Each side of a snow-clearing robot has a long chain case that must be opened to oil and tension the chains, and closed against dripping melt water; with two cases a machine, 80 lids are needed a year. Measured from the machine's centreline and the ground, the case's inner wall has its free face at x 292 and its top edge at z 392, while the tub's side wall, with its face at x 396, runs on upward past the opening. The case is 870 mm long, a 3 mm foam strip, glued under the lid and 102 mm wide from x 293 to 395, is to be pressed to 2 mm on its top edge, and the inner wall has M4 threads at z 376, 130 and 390 mm to either side of mid-length, reached from the middle of the machine.

The lid carries no load, so I make it of 2 mm aluminium 5052, light to lift out and safe from rust where water drips on it. It is laser-cut and folded once. The top covers the opening, and a 29 mm lip hangs down over the free face of the inner wall.

The screws go sideways through this lip, in four 4.5 mm holes. They can be reached from the middle of the machine, and none pierces the top, where water would stand on it. Their height sets the foam's squeeze: the underside of the top lies 2 mm above the case's edge. The far edge has no lip, since the side wall runs on upward there. It stops 1 mm short of that wall, so the lid drops in without jamming. Foam 102 mm wide would end there too and leave this gap open along all 870 mm, and melt water would run down the wall into the case. So I ask the foam's designer for 105 mm instead, from x 293 to 398, which stands 3 mm past the lid's far edge. The lid is lowered with its lip about 3 mm clear of the inner wall, so that the foam doesn't drag on the side wall. The screws then draw the lip home, and press those 3 mm of foam into the 1 mm gap.

The model, in CadQuery:

```python
"""Case lid."""

import cadquery as cq

CLEAR = {4: 4.5, 5: 5.5, 6: 6.6, 8: 9, 10: 11, 12: 13.5, 14: 15.5}  # ISO 273 clearance holes
SKIN = 2
TUB = 400
WALL = 4
CASE_X = 292
CASE_Y = 435
CASE_Z = 392
GASKET_GAP = 2

CASE_SCREWS = [(y, CASE_Z - 16) for y in (-390, -130, 130, 390)]

top = CASE_Z + GASKET_GAP + SKIN
lid = (
    cq.Workplane("XZ", origin=(0, CASE_Y, 0))
    .polyline([
        (TUB - WALL - 1, top),
        (CASE_X - SKIN, top),
        (CASE_X - SKIN, CASE_Z - 25),
        (CASE_X, CASE_Z - 25),
        (CASE_X, top - SKIN),
        (TUB - WALL - 1, top - SKIN),
    ])
    .close()
    .extrude(2 * CASE_Y)
    .edges("|Y")
    .edges(cq.selectors.NearestToPointSelector((CASE_X, 0, top - SKIN)))
    .fillet(SKIN)
    .edges("|Y")
    .edges(cq.selectors.NearestToPointSelector((CASE_X - SKIN, 0, top)))
    .fillet(2 * SKIN)
)

holes = (
    cq.Workplane("YZ", origin=(CASE_X - SKIN - 1, 0, 0))
    .pushPoints(CASE_SCREWS)
    .circle(CLEAR[4] / 2)
    .extrude(SKIN + 1)
)

result = lid.cut(holes)
```
